- Job: carries a 400 W servo motor on its machine and holds the front bearing. 100,000 a year.
- Datum: mounting face and shaft axis; distances run rearward. Seen from the rear, x runs to the right and y up.
- Machine: 60 mm square face, 50 h7 pilot standing 3 mm forward, four 4.5 mm holes on a 70 mm circle at 45°.
- Frame: its end is at 6.5 mm, with a 54 mm register. Its M3 threads are at (26.5, 16.5) and every 90° on. M3 x 12 cap screws enter from the front and may not stand above the mounting face.
- Bearing: 35 mm outside, from 6.5 to 17.5 mm; its outer ring is held both ways. A retainer plate lies on its rear face, with four M2.5 x 6 screws on a 41 mm circle at 0° and every 90°.
- Shaft seal: 18 mm outside, 3 mm long, from 1.5 mm. A circlip sweeping 22 mm turns between 5.4 and 6.5 mm.
- Load: 350 N radial and 150 N axial at the bearing.

The bearing has to sit true to the frame and stay clamped. At this volume I die-cast the flange in A380 and turn only the working faces, with at least 0.4 mm of stock on them. Draft brings it to 0.9 mm at the bottom of the bearing seat, and the seal seat has 1.2 to 1.4 mm. Spigot and bearing seat both face rearward, so one chucking cuts them in line.

The bearing rests on a shoulder 2 mm wide. Its boss ends at 17.3 mm, 0.2 mm short of the ring, so the retainer presses on the ring and not on the boss. The boss wall is 2.5 mm, and four lobes give the retainer's screws their metal.

Notches 3.4 mm deep sink the 3 mm screw heads and leave 3.1 mm of aluminium under them. They open to the sides. Pockets 5 mm deep round the boss keep the casting from being thick there, with ribs left between them. A space 31 mm wide in front of the bearing clears the circlip.

The model, in build123d:

```python
"""Front flange."""

import math
from build123d import *

SQUARE = 60
HALF = SQUARE / 2
FRAME_Z = 6.5
TIE = (26.5, 16.5)  # screws into the frame, at 90 degrees pitch
TAP_DRILL = {2: 1.6, 2.5: 2.05, 3: 2.5, 5: 4.2}
PITCH = {2: 0.4, 2.5: 0.45, 3: 0.5, 5: 0.8}
M3_CLEAR = 3.4
STOCK = 0.4  # left on the castings where they are turned
CAST_DRAFT, CORE_DRAFT = 1.5, 3
SPIGOT_PLAY, LEAD_IN = 0.02, 0.3
FRONT_BORE = 54
FLANGE_CORNER, FLANGE_EDGE = 4, 1
MOUNT_CIRCLE, MOUNT_HOLE = 70, 4.5
PILOT_D, PILOT_HIGH = 50, 3
RECESS_D, RECESS_Z = 28.5, 2
NOTCH_WIDE, NOTCH_DEEP = 6.2, 3.4
SEAL_D, SEAL_WIDE, SEAL_Z, LIP_D = 18, 3, 1.5, 16.4
FRONT_BEARING = (15, 35, 11)  # 6202
FRONT_BEARING_Z, SHOULDER_D, FLOOR_Z = 6.5, 31, 5.1
COLLAR_Z = FRONT_BEARING_Z + FRONT_BEARING[2]
FRONT_BOSS_D, FRONT_BOSS_Z = 40, COLLAR_Z - 0.2  # the boss ends short of the outer ring, so that the retainer clamps the ring
LOBE_AT, LOBE_D, LOBE_THREAD = 20.5, 5, 5.5  # for the retainer's four M2.5 screws
SPIGOT_D, SPIGOT_LONG, SPIGOT_BORE = FRONT_BORE - SPIGOT_PLAY, 2, 50.5
POCKET_Z, RIB_THICK = 1.5, 2
UP = (Align.CENTER, Align.CENTER, Align.MIN)
QUARTERS = (0, 90, 180, 270)


def tan(degrees):
    return math.tan(math.radians(degrees))


def polar(r, degrees):
    return r * math.cos(math.radians(degrees)), r * math.sin(math.radians(degrees))


def turned(point, degrees):
    return polar(math.hypot(*point), math.degrees(math.atan2(point[1], point[0])) + degrees)


TIES = [turned(TIE, a) for a in QUARTERS]
MOUNTS = [polar(MOUNT_CIRCLE / 2, 45 + a) for a in QUARTERS]
LOBES = [polar(LOBE_AT, a) for a in QUARTERS]


def half_section(points, rounds=()):
    """A section (radius, z) to revolve about Z. rounds: (corner's index, radius)."""
    with BuildSketch(Plane.XZ) as section:
        with BuildLine():
            Polyline(*points, close=True)
        make_face()
        for k, radius in rounds:
            fillet(section.vertices().sort_by_distance((*points[k], 0))[0], radius)
    return section.sketch


def sector(inner, outer, start, end):
    with BuildSketch() as piece:
        with BuildLine():
            CenterArc((0, 0), outer, start, end - start)
            Line(polar(outer, end), polar(inner, end))
            CenterArc((0, 0), inner, start, end - start)
            Line(polar(inner, start), polar(outer, start))
        make_face()
    return piece.sketch


def drilled_depth(d, depth):
    return depth + 4 * PITCH[d]


def blind_thread(d, depth):
    """A tapped hole with its drilled end, from z = 0 downward."""
    core, deep = TAP_DRILL[d] / 2, drilled_depth(d, depth)
    with BuildPart() as hole:
        revolve(half_section([(0, 0), (d / 2, 0), (d / 2, -depth), (core, -depth), (core, -deep), (0, -deep - core * tan(20))]), Axis.Z)
    return hole.part


def flange_casting():
    """The front flange as it leaves the die, which parts at its rear face."""
    back, seat = FRAME_Z + STOCK, FRONT_BEARING[1] / 2 - STOCK
    spigot_end, boss_end, floor = FRAME_Z + SPIGOT_LONG, FRONT_BOSS_Z + STOCK, FLOOR_Z + STOCK
    pilot, spigot, boss, hollow = PILOT_D / 2 + STOCK, SPIGOT_D / 2 + STOCK, FRONT_BOSS_D / 2, SPIGOT_BORE / 2
    recess, lip, ledge = RECESS_D / 2, LIP_D / 2 - STOCK, FRONT_BEARING_Z + STOCK
    boss_root = boss + (boss_end - FRAME_Z) * tan(CAST_DRAFT)
    hub = [
        (lip - 0.3, floor), (lip, RECESS_Z), (recess - 0.35, RECESS_Z), (recess, -PILOT_HIGH), (pilot, -PILOT_HIGH), (pilot + 0.1, -STOCK),
        (spigot + 0.1, -STOCK), (spigot + 0.1, back), (spigot, spigot_end), (hollow, spigot_end), (hollow - 0.1, FRAME_Z),
        (boss_root, FRAME_Z), (boss, boss_end), (seat, boss_end),
        (seat - (boss_end - ledge) * tan(2.5), ledge), (SHOULDER_D / 2 - STOCK, ledge), (SHOULDER_D / 2 - STOCK - 0.1, floor)]
    with BuildPart() as casting:
        with BuildSketch(Plane.XY.offset(back)):
            RectangleRounded(SQUARE, SQUARE, FLANGE_CORNER)
        extrude(amount=-(back + STOCK), taper=CAST_DRAFT)
        fillet(casting.faces().sort_by(Axis.Z)[0].edges(), FLANGE_EDGE)
        with Locations((0, 0, -STOCK)):
            Cylinder(spigot - 1, back + STOCK, align=UP, mode=Mode.SUBTRACT)
        revolve(half_section(hub, [(2, 0.8), (5, 0.6), (10, 0.5), (11, 0.5)]), Axis.Z)
        # Four lobes on the bearing boss take the retainer's screws
        with BuildSketch(Plane.XY.offset(boss_end)):
            with PolarLocations(LOBE_AT, len(LOBES)):
                Circle(LOBE_D / 2)
                Rectangle(LOBE_D / 2, LOBE_D, align=(Align.MAX, Align.CENTER))
        extrude(amount=FRAME_Z - boss_end, taper=-CAST_DRAFT)
        # Pockets leave ribs between the bearing boss and the plate, a wide one under each lobe
        with BuildPart(mode=Mode.PRIVATE) as pockets:
            with BuildSketch(Plane.XY.offset(FRAME_Z)) as mouths:
                rib, lobe = (math.degrees(half / boss_root) for half in (RIB_THICK / 2, LOBE_D / 2 + 0.4))
                add(sector(boss_root + 0.55, hollow - 0.65, lobe, 45 - rib))
                add(sector(boss_root + 0.55, hollow - 0.65, 45 + rib, 90 - lobe))
                fillet(mouths.vertices(), 1.4)
            extrude(amount=FRAME_Z - POCKET_Z, dir=(0, 0, -1), taper=CORE_DRAFT)
            fillet(pockets.edges().group_by(Axis.Z)[0], 1)
        with PolarLocations(0, len(LOBES)):
            add(pockets.part, mode=Mode.SUBTRACT)
        # Notches that sink the screw heads below the mounting face
        with BuildSketch(Plane.XY.offset(NOTCH_DEEP)):
            for a in QUARTERS:
                with Locations(turned((TIE[0] + 4, TIE[1]), a)):
                    SlotCenterToCenter(8, NOTCH_WIDE, rotation=a)
        extrude(amount=-(NOTCH_DEEP + 1), taper=-CORE_DRAFT, mode=Mode.SUBTRACT)
    return casting.part


pilot, seat, spigot, spigot_end = PILOT_D / 2, FRONT_BEARING[1] / 2, SPIGOT_D / 2, FRAME_Z + SPIGOT_LONG
with BuildPart() as flange:
    add(flange_casting())
    revolve(half_section([(pilot - 0.4, -PILOT_HIGH), (pilot, 0.4 - PILOT_HIGH), (pilot, 0), (SQUARE, 0), (SQUARE, -PILOT_HIGH)]), Axis.Z, mode=Mode.SUBTRACT)
    # Rear face and spigot
    revolve(half_section([(spigot - 0.4, spigot_end), (spigot, spigot_end - 0.4), (spigot, FRAME_Z), (SQUARE, FRAME_Z), (SQUARE, spigot_end)]), Axis.Z, mode=Mode.SUBTRACT)
    # Seal seat, lip, room for the shaft's circlip, bearing seat and the end of the boss
    revolve(half_section([
        (0, RECESS_Z), (SEAL_D / 2 + LEAD_IN, RECESS_Z), (SEAL_D / 2, RECESS_Z + LEAD_IN), (SEAL_D / 2, SEAL_Z + SEAL_WIDE), (LIP_D / 2, SEAL_Z + SEAL_WIDE),
        (LIP_D / 2, FLOOR_Z), (SHOULDER_D / 2, FLOOR_Z), (SHOULDER_D / 2, FRONT_BEARING_Z), (seat, FRONT_BEARING_Z), (seat, FRONT_BOSS_Z - 0.4),
        (seat + 0.4, FRONT_BOSS_Z), (HALF, FRONT_BOSS_Z), (HALF, COLLAR_Z + 1), (0, COLLAR_Z + 1)]), Axis.Z, mode=Mode.SUBTRACT)
    with Locations(*[(*p, FRONT_BOSS_Z) for p in LOBES]):
        add(blind_thread(2.5, LOBE_THREAD), mode=Mode.SUBTRACT)
    with Locations(*MOUNTS):
        Hole(MOUNT_HOLE / 2)
    with Locations(*TIES):
        Hole(M3_CLEAR / 2)

result = flange.part
```
